The petrol tank on our fogging robot faces the side where people stand, and it needs a guard against knees, doorposts and splashes. Air must still move freely over the tank, so that heat and petrol vapour don't collect.

The tank is 131 mm wide, and its outer wall is your datum. At the tank's top a flange reaches 16 mm out from that wall, with its corners rounded to 16 mm. The guard should stand at least 15 mm clear of that wall and reach back round both sides by 20 mm or more. Two flat plates, cut to your outline, close it above and below, 180 mm apart; the upper one is screwed to the tank. An equipment box begins about 90 mm to one side of the tank's middle. It's washed with disinfectant daily, and it's one of the first things a customer sees. Sixty a year.

Splashes should stay out while air gets in, which points to louvres that open downward; plain holes would let spray through. At 60 a year they are formed on a turret punch with a standard louvre tool, one hit each, so no die is made for this part. The sheet is 0.8 mm stainless 304, powder coated.

There are 48 louvres, 30 mm long and 5 mm proud: two columns of twelve on the front and one on each side. They also stiffen the thin sheet. The sides set their length: from the same front end, 34 mm louvres would stop only 2 mm from the sheet's free rear edge, which is too little flat metal to hold while a louvre's end is drawn up 5 mm, so that edge would pull in. At 30 mm they leave 6 mm.

Four bends of 45° give two sloping corners, which glance off a doorpost better than square ones. The guard is 155 mm wide and 62 mm deep. With its front 20 mm from the tank wall, its sides reach 42 mm back past it, and its inner face clears the tank's top flange by 3.2 mm. With louvres it extends 82.5 mm from the middle, so it clears the equipment box.

CAD program (build123d, mm):

```python
"""Louvred guard.

X runs along the tank's outer wall, Y toward the tank, Z up; the origin is at the foot of the guard's front face, in the middle, and the tank's wall lies at y = 20.
"""

from build123d import *

SIDES = (-1, 1)  # left, right
SHIELD = (155, 62, 180)
SHIELD_T = 0.8
SHIELD_CORNER = 18
SHIELD_R = 1
LOUVRE, LOUVRE_ROWS, LOUVRE_PITCH, LOUVRE_FIRST, LOUVRE_X, LOUVRE_SIDE_Y = (30, 8, 5), 12, 14.4, 11, 31.5, 41  # the side louvres end 6 mm from the free edge


def bent(plane, corners, thickness, radius=None):
    """The section of a bent sheet: one face runs through the corners, and the metal lies to its left."""
    radius = radius or thickness
    points = [Vector(c) for c in corners]
    ways = [(b - a).normalized() for a, b in zip(points, points[1:])]
    lefts = [Vector(-w.Y, w.X) for w in (ways[0], *ways, ways[-1])]
    others = [p + (a + b) * (thickness / (1 + a.dot(b))) for p, a, b in zip(points, lefts, lefts[1:])]
    to_left = [a.cross(b).Z > 0 for a, b in zip(ways, ways[1:])]
    with BuildSketch(plane) as section:
        with BuildLine():
            FilletPolyline(points, radius=[radius + thickness * left for left in to_left])
            FilletPolyline(others, radius=[radius + thickness * (not left) for left in to_left])
            Line(points[0], others[0])
            Line(points[-1], others[-1])
        make_face()
    return section.sketch


SHIELD_PLAN = ((-SHIELD[0] / 2, SHIELD[1]), (-SHIELD[0] / 2, SHIELD_CORNER), (SHIELD_CORNER - SHIELD[0] / 2, 0),
               (SHIELD[0] / 2 - SHIELD_CORNER, 0), (SHIELD[0] / 2, SHIELD_CORNER), (SHIELD[0] / 2, SHIELD[1]))


def louvre_hood():
    """What a louvre encloses above the sheet; it opens toward -y."""
    length, width, high = LOUVRE
    with BuildPart() as hood:
        with BuildSketch(Plane.YZ):
            Polygon((-width / 2, 0), (width / 2, 0), (-width / 2, high), align=None)
        extrude(amount=length / 2, both=True)
        with BuildSketch(Plane.XZ):
            Polygon((-length / 2, 0), (length / 2, 0), (length / 2 - high, high), (high - length / 2, high), align=None)
        extrude(amount=width, both=True, mode=Mode.INTERSECT)
    return hood.part


columns = [((s * LOUVRE_X, 0), (1, 0, 0), (0, -1, 0)) for s in SIDES] + [((s * SHIELD[0] / 2, LOUVRE_SIDE_Y), (0, s, 0), (s, 0, 0)) for s in SIDES]
places = [Plane((*at, LOUVRE_FIRST + row * LOUVRE_PITCH), along, out) for at, along, out in columns for row in range(LOUVRE_ROWS)]
hood = louvre_hood()
with BuildPart() as guard:
    extrude(bent(Plane.XY, SHIELD_PLAN, SHIELD_T, SHIELD_R), amount=SHIELD[2], dir=(0, 0, 1))
    with Locations(places):
        add(hood)
    with Locations([place.offset(-SHIELD_T) for place in places]):
        add(hood, mode=Mode.SUBTRACT)

result = guard.part
```
